On a toy rover, a 40 mm camera ball tilts between a gear case on its left and this stand on its right, which bears the free end and sets the limits of travel, 0 and 40 degrees up. From the tilt axis (x back, y up) and the ball's middle plane (z to the left), the ball's right flat is at z = -17, with an 8 mm trunnion and, 8.8 mm below the axis when the camera is level, a 2.4 mm lug, both reaching z = -20.5; a foam ring of 14.2 mm must be squeezed to 1.1 mm against the flat. The gear case offers 4.4 mm bosses ending at z = 6 at (-9, -26) and (13, -26) for 2.2 mm screws, and the chassis has 2.6 mm screws at x = -20 and 25, z = -12.4, with seats at y = -32; the lug strikes with about 3 N, and 50,000 are needed a year.

The foam's squeezed thickness puts the stand's face at z = -18.1. The stand is a 2 mm plate there, wide at its feet and narrowing to the bearing, with an 8.2 mm hole for the trunnion. A curved slot, 2.6 mm wide on a radius of 8.8, lets the lug travel 40 degrees. It starts outside the foam ring and replaces any separate stop.

Both bearings must line up, so the stand takes its place from the gear case and not from the floor. Two tubes reach under the ball, over 3 mm clear of it, and slip 3 mm over the case's bosses. Their screws sit deep in wells from the outside, so short 9.5 mm ones are enough.

Two feet with slotted holes take the chassis screws from above, and the slots forgive small errors of position. ABS is stiff enough for 3 N, and plate, tubes and feet all draw along z in a simple two-part mould.

The model, in OpenSCAD:

```openscad
// Camera stand.

$fn = 96;
eps = 0.01;

WALL = 2;
THIN = 1.6;  // walls of the small mouldings
DRAFT = 0.6;
LEAD_IN = 0.3;
PLAY = 0.2;  // between mouldings
CLEAR = 2.9;
SMALL_SCREW = 2.2;
SMALL_CLEAR = 2.5;
SMALL_BOSS_R = 2.2;
GUIDE_R = 3.5;
FOOT_W = 8.6;
FOOT_T = 2;
FOOT_CHEEK = [1.5, 4];
TILT_RANGE = 40;
BALL_FLAT = 17;
TRUNNION_D = 8;
DRAG_SQUEEZED = 1.1;
STOP_R = 8.8;
STOP_D = 2.4;
TILT_FEET = [-20, 25];
TILT_FOOT_Y = -32;
TILT_FOOT_Z = 12.4;
STAND_FACE = BALL_FLAT + DRAG_SQUEEZED;
// two tubes of the stand nest on bosses of the tilt case, and are screwed to them
SPACERS = [[-9, -26], [13, -26]];
SPACER_Z = 6;
SPACER_NEST = 3;

// How far a drafted face leans over a height.
function lean(height) = abs(height) * tan(DRAFT);

function arc(c, r, a0, a1, n = 24) =
    [for (i = [0:n]) let (a = a0 + (a1 - a0) * i / n) c + r * [cos(a), sin(a)]];

// The arc that rounds corner p, between its neighbours a and b, counterclockwise.
function rounded(p, a, b, r) =
    let (
        u = (a - p) / norm(a - p),
        v = (b - p) / norm(b - p),
        half = acos(u * v) / 2,
        c = p + (u + v) / norm(u + v) * r / sin(half),
        start = atan2(u[0], -u[1])
    )
    arc(c, r, start, start + 180 - 2 * half);

function xy(c) = [c[0], c[1]];

module rod(x, y, z0, z1, d) {
    translate([x, y, min(z0, z1)]) cylinder(h = abs(z1 - z0), d = d);
}

// A drafted round post, of radius r at its tip.
module post(x, y, tip, root, r) {
    wide = r + lean(tip - root);
    translate([x, y, min(tip, root)])
        cylinder(h = abs(tip - root), r1 = tip > root ? wide : r, r2 = tip > root ? r : wide);
}

// The chamfer at a hole's mouth, in a face that looks up.
module lead_in(x, y, z, d, size = LEAD_IN) {
    translate([x, y, z - size - 0.1])
        cylinder(h = size + 0.1 + eps, r1 = d / 2 - 0.1, r2 = d / 2 + size + eps);
}

// A socket with a lead-in, for a small screw boss that stops on its end.
module nest(x, y, mouth, end) {
    r = SMALL_BOSS_R + PLAY / 2;
    post(x, y, end, mouth, r);
    lead_in(x, y, mouth, 2 * (r + lean(mouth - end)));
}

// A face through corners [x, y] or [x, y, radius], counterclockwise.
module outline(corners) {
    n = len(corners);
    polygon([
        for (i = [0:n - 1])
            let (c = corners[i])
            each len(c) > 2
                ? rounded(xy(c), xy(corners[(i + n - 1) % n]), xy(corners[(i + 1) % n]), c[2])
                : [c]
    ]);
}

// A slot with its round end on the origin, widening a little toward +y.
module open_slot(width, length) {
    w = width / 2;
    wide = w + lean(length + w);
    outline([[-w, -w, w - 0.05], [w, -w, w - 0.05], [wide, length], [-wide, length]]);
}

// A foot with two cheeks that stands out along z, with its underside at y and a slot for its screw.
module foot(x, y, root, screw, tip) {
    inner = FOOT_W / 2 - FOOT_CHEEK[0];
    grow = lean(screw - root);
    taper = lean(tip - root);

    module block() {
        translate([x - FOOT_W / 2, y]) square([FOOT_W, FOOT_T + FOOT_CHEEK[1]]);
    }
    module channel() {
        translate([x - inner, y + FOOT_T]) square([2 * inner, FOOT_CHEEK[1] + 1]);
    }

    difference() {
        hull() {
            translate([0, 0, root]) linear_extrude(eps) offset(delta = grow) block();
            translate([0, 0, tip - eps]) linear_extrude(eps) offset(delta = grow - taper) block();
        }
        // between the cheeks
        hull() {
            translate([0, 0, root - eps]) linear_extrude(eps) offset(delta = -grow) channel();
            translate([0, 0, tip]) linear_extrude(eps) offset(r = taper) offset(delta = -grow) channel();
        }
        translate([x, y + FOOT_T + 1, screw])
            rotate([90, 0, 0])
                linear_extrude(FOOT_T + 2) open_slot(CLEAR, 8);
    }
}

module spacer_wells() {
    for (p = SPACERS)
        post(p[0], p[1], SPACER_Z - THIN, -STAND_FACE - WALL - 1, SMALL_SCREW + 0.15);
}

// A slot of the given width along an arc about the origin.
module arc_slot(r, a0, a1, width) {
    w = width / 2;
    polygon(concat(
        arc([0, 0], r + w, a0, a1),
        arc(r * [cos(a1), sin(a1)], w, a1 + 5, a1 + 175, 34),
        arc([0, 0], r - w, a1, a0),
        arc(r * [cos(a0), sin(a0)], w, a0 + 185, a0 + 355, 34)
    ));
}

x0 = TILT_FEET[0];
x1 = TILT_FEET[1];
y = TILT_FOOT_Y;
back = -STAND_FACE - WALL;

module stand() {
    difference() {
        union() {
            translate([0, 0, back])
                linear_extrude(WALL)
                    outline([[x0 - 5, y - 2, 2], [x1 + 5, y - 2, 2], [x1 + 5, y + 8, 3],
                             [6, 10, 8], [-10, 10, 8], [x0 - 5, y + 8, 3]]);
            for (x = TILT_FEET)
                foot(x, y, -STAND_FACE - 0.5, -TILT_FOOT_Z, 3.5 - TILT_FOOT_Z);
            for (p = SPACERS)
                post(p[0], p[1], SPACER_Z + SPACER_NEST, -STAND_FACE - 0.5, GUIDE_R + 0.1);
        }
        for (p = SPACERS) {
            nest(p[0], p[1], SPACER_Z + SPACER_NEST, SPACER_Z);
            rod(p[0], p[1], 0, SPACER_Z + 1, SMALL_CLEAR);
        }
        spacer_wells();
        rod(0, 0, back - eps, -STAND_FACE + eps, TRUNNION_D + PLAY);
        lead_in(0, 0, -STAND_FACE, TRUNNION_D + PLAY);
        // the stop lug runs in this slot
        translate([0, 0, back - eps])
            linear_extrude(WALL + 2 * eps)
                arc_slot(STOP_R, 270 - TILT_RANGE + 0.6, 270 - 0.6, STOP_D + PLAY);
    }
}

stand();
```
